Oil reaches the rod end of a hydraulic cylinder through a steel pipe along its barrel. This part turns the oil from the pipe into the cylinder's head.

- Cylinder head: a milled flat, 50 mm long along the barrel and at least 40.8 wide, with a 14 mm hole in its middle. This is the datum.
- Pipe: 20 outside, 14 inside, parallel to the barrel, its axis 32 above the flat. It arrives from one end.
- Joints must hold 250 bar for good and never need tightening.
- The head is finished inside after this part is on.
- Hammer shock, dust and weather.
- Four cylinders per machine, so 120 a year.

Welding is the joint that never needs tightening, so this is a plain block of weldable S355. Bright square bar of 40 mm is sawn to 50 and drilled, with no milling. The 40 just fits the width of the flat, and along the barrel 5 mm of flat stays free at each end for the weld.

Two 14 mm drillings meet at right angles, one up from the flat and one in from the pipe's side. They match the pipe's bore, so the oil is not throttled. The pipe sits in a socket 20 wide and 12 deep, which holds it in line for welding. Round the socket 10 mm of steel is left at the sides and 8 on top, ample for 250 bar. Both drillings are blind, so there is no plug to leak.

The part in FreeCAD (millimetres):

```python
"""Port block."""

import math
import FreeCAD as App
import Part
from FreeCAD import Vector

SLEEVE_WALL = 11
PIPE_D = 20
PIPE_H = 40
PIPE_IN = 12
PAD_WAY = 14
PORT_BLOCK, PORT_FLAT = (40, 50), (50, 3)  # the block: side and height; its flat on the cylinder head, which is a sleeve round the barrel: length and depth
FLIP = App.Placement(Vector(0, 0, 0), App.Rotation(Vector(1, 0, 0), 180))


def half_section(*points):
    """Half the section of a round piece, through (radius, z)."""
    corners = [Vector(r, 0, z) for r, z in points]
    return Part.Face(Part.makePolygon(corners + corners[:1]))


def drilled(d, depth):
    """The room that a twist drill leaves, down from z = 0."""
    section = half_section((0, 0), (d / 2, 0), (d / 2, -depth), (0, -depth - d / 2 / math.tan(math.radians(59))))
    return section.revolve(Vector(0, 0, 0), Vector(0, 0, 1), 360)


def facing(origin, normal):
    """A place whose Z points along normal."""
    return App.Placement(Vector(*origin), App.Rotation(Vector(0, 0, 1), Vector(*normal)))


PORT_BLOCK_INLET = facing((0, PORT_BLOCK[0] / 2, PIPE_H - SLEEVE_WALL + PORT_FLAT[1]), (0, 1, 0))

side, height = PORT_BLOCK
block = Part.makeBox(side, side, height, Vector(-side / 2, -side / 2, 0))
block = block.cut(drilled(PIPE_D, PIPE_IN).transformed(PORT_BLOCK_INLET.toMatrix()))
block = block.cut(drilled(PAD_WAY, side / 2 + 2).transformed(PORT_BLOCK_INLET.toMatrix()))
block = block.cut(drilled(PAD_WAY, PORT_BLOCK_INLET.Base.z).transformed(FLIP.toMatrix()))

result = block.removeSplitter()
Part.show(result)
```
